Each of a radiator's two support struts is a box tube, 50 x 70 mm with a 3 mm wall, that leans 32 degrees from upright. Its upper end is cut level, which leaves an opening of 59 x 70 mm that must be closed against rain. Water from above should run off over the strut's slanted outer face. A flat support strip, 30 mm wide, rests on top along one edge of the 70 mm width and presses down with up to 2.7 kN. Strut and strip are both of mild steel. Two per radiator makes 2,000 a year.

A lid with a drip lip does both jobs in one piece, with a single bend. It is laser cut from 4 mm S235 and folded on a press brake.

The lid is 70 mm wide, like the tube. Its flat part is 68 mm long over a 59 mm opening, so 9 mm stand out on the inner side as a ledge for the weld. On the other side the plate turns down by 58 degrees, which sets its 40 mm lip parallel to the leaning face and about 2 mm off it. Water then leaves beyond the joint. The inside radius is 4 mm, one thickness.

Only the strip's outer 3 mm sit above the tube's side wall; its middle lies 15 mm in, over the hollow. But the strip also crosses the tops of both leaning walls, which are 3.5 mm thick along the level cut, so the load passes through the plate into those: 2,700 N over 2 x 30 x 3.5 mm is 13 MPa.

The part in build123d (millimetres):

```python
"""Strut hood. Shuts the strut's upper end, and sheds rain over its slanted face."""

from build123d import *

STRUT_H = 70
STRUT_LEAN = 32
HOOD_T, HOOD_L, HOOD_LIP = 4, 68, 40

with BuildPart() as hood:
    Box(HOOD_L, STRUT_H, HOOD_T, align=(Align.MAX, Align.CENTER, Align.MIN))
    revolve(hood.faces().sort_by(Axis.X)[-1], Axis((0, 0, -HOOD_T), (0, 1, 0)), 90 - STRUT_LEAN)
    extrude(hood.faces().filter_by(GeomType.PLANE).sort_by(Axis.X)[-1], HOOD_LIP)

result = hood.part
```
